A toothed wheel is wanted to drive a plasma nozzle's spindle at 2,600 to 3,000 rpm. The motor runs at 4,000 rpm with 0.22 N m and has a flanged pulley of 50 teeth, HTD 3M. The belt has 104 teeth and is 6 mm wide. The motor's axis lies 63.6 mm from the spindle's and can shift 1.5 mm either way.

The wheel sits on a hub of 49 mm diameter, behind a flange 2.5 mm thick and 66 mm across. From that flange to a fixed plate there is 9.5 mm. The guard round the belt has a radius of 37.4 mm.

Six M4 screws come through nose and flange on a 58 mm circle and project 7.5 mm; the wheel must receive them. Two M3 screws at 28.5 mm radius, opposite each other and each midway between two of the M4 screws, keep it on the hub when the nose is off. It runs at about 70 °C, in dry air. Plan for 300 a year.

Seventy-two teeth turn the spindle at 4,000 × 50 / 72 = 2,778 rpm and draw the 104-tooth belt taut at 63.6 mm. The number also divides by six, so every M4 thread lies alike under the teeth.

The torque is 0.22 × 72 / 50 = 0.32 N m, a belt pull of only 9 N. Aluminium is enough for that. The ring is cut from stock 3M pulley bar in 6061-T6 and bored on the lathe, so no teeth need cutting.

It is 8.5 mm wide. That covers the belt with 1.25 mm to spare on each side, takes the whole 7.5 mm of the screws and leaves 1 mm to the fixed plate. It has no flanges, because those on the motor's pulley already guide the belt.

The threads are cut straight into the ring, which thus serves as the nut for the nose. Between an M4 thread and the tooth gaps 1.8 mm of metal remains.

The part in FreeCAD (millimetres):

```python
"""Driven ring."""

import math

import FreeCAD as App
import Part
from FreeCAD import Vector

UP = Vector(0, 0, 1)
NOSE_PCD = 58
NOSE_SCREWS = 6
NOSE_TURN = 8
RING_SEAT_D = 49
RING_SCREW_R = 28.5
BELT_PITCH = 3
PITCH_LINE = 0.38
RING_TEETH = 72
WHEEL_GROOVE = (1.28, 0.91, 0.3)
FLANK = 7
RING_R = RING_TEETH * BELT_PITCH / (2 * math.pi)
RING_T = 8.5


def turned(point, angle):
    return App.Rotation(UP, angle).multVec(point)


def bolt_circle(radius, count, first=0):
    return [turned(Vector(radius, 0, 0), first + 360 * k / count) for k in range(count)]


def half_section(*points):
    """The half section of a turned piece, from (diameter, z) corners."""
    corners = [Vector(d / 2, 0, z) for d, z in points]
    return Part.Face(Part.makePolygon(corners + corners[:1]))


def drill(shape, points, way, d, depth):
    """Flat-bottomed or through holes from the points, along way."""
    return shape.cut([Part.makeCylinder(d / 2, depth, p, way) for p in points])


NOSE_HOLES = bolt_circle(NOSE_PCD / 2, NOSE_SCREWS)
RING_SCREWS = bolt_circle(RING_SCREW_R, 2, 90)


def toothed_section(tip_d, teeth, first=0):
    height, crown, blend = WHEEL_GROOVE
    flank = math.radians(FLANK)
    tip_r = tip_d / 2
    along = Vector(math.cos(flank), math.sin(flank), 0)
    across = Vector(-math.sin(flank), math.cos(flank), 0)
    groove_centre = Vector(tip_r - height + crown, 0, 0)

    # the blend touches the flank and, from inside, the tip circle
    start = groove_centre + across * (crown + blend)
    run = start.dot(along)
    reach = -run + math.sqrt(run ** 2 - start.dot(start) + (tip_r - blend) ** 2)
    blend_centre = start + along * reach
    outward = blend_centre * (1 / (tip_r - blend))
    halfway = outward - across
    halfway.normalize()

    root = Vector(tip_r - height, 0, 0)
    root_end = groove_centre + across * crown
    flank_end = blend_centre - across * blend
    blend_mid = blend_centre + halfway * blend
    tip = outward * tip_r
    upper = [root_end, flank_end, blend_mid, tip]
    lower = [Vector(p.x, -p.y, 0) for p in upper]

    pitch = 360 / teeth
    edges = []
    for k in range(teeth):
        angle = first + k * pitch
        r0, f0, b0, t0 = [turned(p, angle) for p in lower]
        r1, f1, b1, t1 = [turned(p, angle) for p in upper]
        edges += [
            Part.Arc(t0, b0, f0).toShape(),
            Part.LineSegment(f0, r0).toShape(),
            Part.Arc(r0, turned(root, angle), r1).toShape(),
            Part.LineSegment(r1, f1).toShape(),
            Part.Arc(f1, b1, t1).toShape(),
            Part.Arc(
                t1,
                turned(Vector(tip_r, 0, 0), angle + pitch / 2),
                turned(lower[3], first + (k + 1) % teeth * pitch),
            ).toShape(),
        ]
    return Part.Face(Part.Wire(edges))


RING_TIP_D = 2 * (RING_R - PITCH_LINE)
RING_INSIDE = ((RING_SEAT_D + 2 * 0.5, 0), (RING_SEAT_D, 0.5), (RING_SEAT_D, RING_T))


def ring_section():
    return toothed_section(RING_TIP_D, RING_TEETH, 90 - NOSE_TURN)


# the nose's six screws go into it, and two more keep it on the hub while the nose is off
ring = ring_section().extrude(UP * RING_T)
ring = ring.cut(half_section((0, 0), *RING_INSIDE, (0, RING_T)).revolve(Vector(0, 0, 0), UP, 360))
ring = drill(ring, NOSE_HOLES, UP, 4, RING_T)
ring = drill(ring, RING_SCREWS, UP, 3, RING_T)

result = ring
Part.show(result)
```
